- Knee cover on the leg of a brick-built toy robot, next to a longer curved cover.
- It sits on a single stud, 4.8 mm across and 1.7 mm high. Datum: the stud's axis, at the face the stud stands on.
- The curved cover beside it, one 8.0 mm pitch away, rises toward the foot and is 6.4 mm high there. The knee cover should rise the same way and reach the same height.
- Space on the grid: 8.0 by 8.0 mm.
- No load except handling; it must not drop off in play.
- A finger nail should be able to start it off its stud.
- Fits held to ±0.01 mm; indoor toy, from four years.
- Needed: 200,000 a year.

The high end is set at 6.4 mm by the neighbour, and the low end by the stud. I make the low edge 2.0 mm high. With a skin of 1.0 mm, measured upright, the hollow is then still 1.85 mm high above the lower rim of the stud. The stud needs 1.7 mm.

The slope rises 4.4 mm over 7.8 mm, about 29 degrees. The hollow follows it underneath, which keeps the skin even and free of sink marks. Four walls 4.77 mm apart grip the stud.

It is an ABS moulding. A notch 3 mm wide at the foot of the high side takes the finger nail and also hides the gate. Edges have a 0.15 mm chamfer.

The model, in build123d:

```python
"""Slope 1x1."""

import math
from functools import cache
from build123d import *

PITCH = 8.0
PLATE = 3.2
BRICK = 3 * PLATE
PLAY = 0.1  # off each outer side
STUD = 4.8
GRIP = 0.03  # by which a socket is smaller than its stud: a 1 x 2 plate parts at 16 N, a 2 x 4 at about 35 N
SOCKET = STUD - GRIP  # the circle that the walls leave for a stud
WALL = (PITCH - SOCKET) / 2 - PLAY
ROOF = 1.1
ROOM = PLATE - ROOF
TUBE_BORE = STUD - GRIP / 3  # a tube is stiffer than a wall, and so grips by less, inside and out
TUBE = PITCH * math.sqrt(2) - STUD + GRIP / 2  # across the four flats that the studs touch
TUBE_ROUND = 6.7
PIN = PITCH - SOCKET
PIN_BORE, PIN_RIB = 1.3, 1.6
DIMPLE, DIMPLE_END, DIMPLE_DEEP = 3.0, 2.6, 1.5  # under each stud, against sink marks
EDGE = 0.15
DRAFT = 0.6  # degrees, on the walls of pieces higher than a plate
LEAN = math.tan(math.radians(DRAFT))
NOTCH_WIDE, NOTCH_HIGH, NOTCH_DEEP = 3.0, 0.6, 0.4  # on tiles it runs all round as a groove
SLOPE_LIP, SLOPE_HIGH = 2.0, 2 * PLATE
SLOPE_SKIN = 1.0
ON_BASE = (Align.CENTER, Align.CENTER, Align.MIN)


def span(studs):
    """Outside length of a piece that covers so many studs."""
    return studs * PITCH - 2 * PLAY


def notch(x, y):
    """Room for a finger nail and the scar of an edge gate, at the middle of a side's lower edge."""
    with BuildPart() as part:
        with Locations((x, y)):
            Box(NOTCH_WIDE, 2 * NOTCH_DEEP, NOTCH_HIGH, rotation=(0, 0, 90 if x else 0), align=ON_BASE)
    return part.part


@cache
def blank(nx, ny, high):
    """The solid outside of a piece, with draft if it is higher than a plate."""
    with BuildPart() as part:
        with BuildSketch():
            Rectangle(span(nx), span(ny))
        extrude(amount=high, taper=DRAFT if high > PLATE else 0)
    return part.part


@cache
def room(nx, ny, deep=ROOM, dimples=False):
    """The hollow underside, less its tubes or pins. It is straight where it grips the studs, and has draft above."""
    with BuildPart() as part:
        with BuildSketch():
            Rectangle(span(nx) - 2 * WALL, span(ny) - 2 * WALL)
        extrude(amount=ROOM)
        if deep > ROOM:
            extrude(part.faces().sort_by(Axis.Z)[-1], amount=deep - ROOM, taper=DRAFT)
        if nx > 1:
            with BuildPart(mode=Mode.PRIVATE) as tube:
                with BuildSketch():
                    if ny > 1:
                        Circle(TUBE_ROUND / 2)
                        Rectangle(TUBE, TUBE, rotation=45, mode=Mode.INTERSECT)
                    else:
                        Circle(PIN / 2)
                extrude(amount=ROOM)
                if deep > ROOM:
                    extrude(tube.faces().sort_by(Axis.Z)[-1], amount=deep - ROOM, taper=-DRAFT)
                    if ny > 1:
                        with Locations((0, 0, ROOM)):
                            Cone(TUBE_BORE / 2, TUBE_BORE / 2 - (deep - ROOM) * LEAN, deep - ROOM, align=ON_BASE, mode=Mode.SUBTRACT)
                    else:  # a rib ties a tall pin to the walls
                        with BuildSketch(Plane.XY.offset(deep)):
                            Rectangle(PIN_RIB, PITCH)
                        extrude(amount=-deep, taper=DRAFT)
                Cylinder((TUBE_BORE if ny > 1 else PIN_BORE) / 2, ROOM, align=ON_BASE, mode=Mode.SUBTRACT)
            with GridLocations(PITCH, PITCH, nx - 1, max(ny - 1, 1)):
                add(tube.part, mode=Mode.SUBTRACT)
        if dimples:
            with Locations((0, 0, deep)), GridLocations(PITCH, PITCH, nx, ny):
                Cone(DIMPLE / 2, DIMPLE_END / 2, DIMPLE_DEEP, align=ON_BASE)
    return part.part


def ramp(nx, under=0.0):
    """Side outline of a straight slope that rises toward +x, lowered by under."""
    half = span(nx) / 2
    with BuildSketch(Plane.XZ) as side:
        Polygon((-half, 0), (half, 0), (half, SLOPE_HIGH - under), (-half, SLOPE_LIP - under), align=None)
    return side.sketch


@cache
def make_slope_1x1():
    with BuildPart() as part:
        add(blank(1, 1, BRICK))
        extrude(ramp(1), amount=PITCH, both=True, mode=Mode.INTERSECT)
        chamfer(part.edges(), EDGE)
        with BuildPart(mode=Mode.SUBTRACT):
            add(room(1, 1, SLOPE_HIGH))
            extrude(ramp(1, SLOPE_SKIN), amount=PITCH, both=True, mode=Mode.INTERSECT)
        add(notch(span(1) / 2, 0), mode=Mode.SUBTRACT)
    return part.part


result = make_slope_1x1()
```
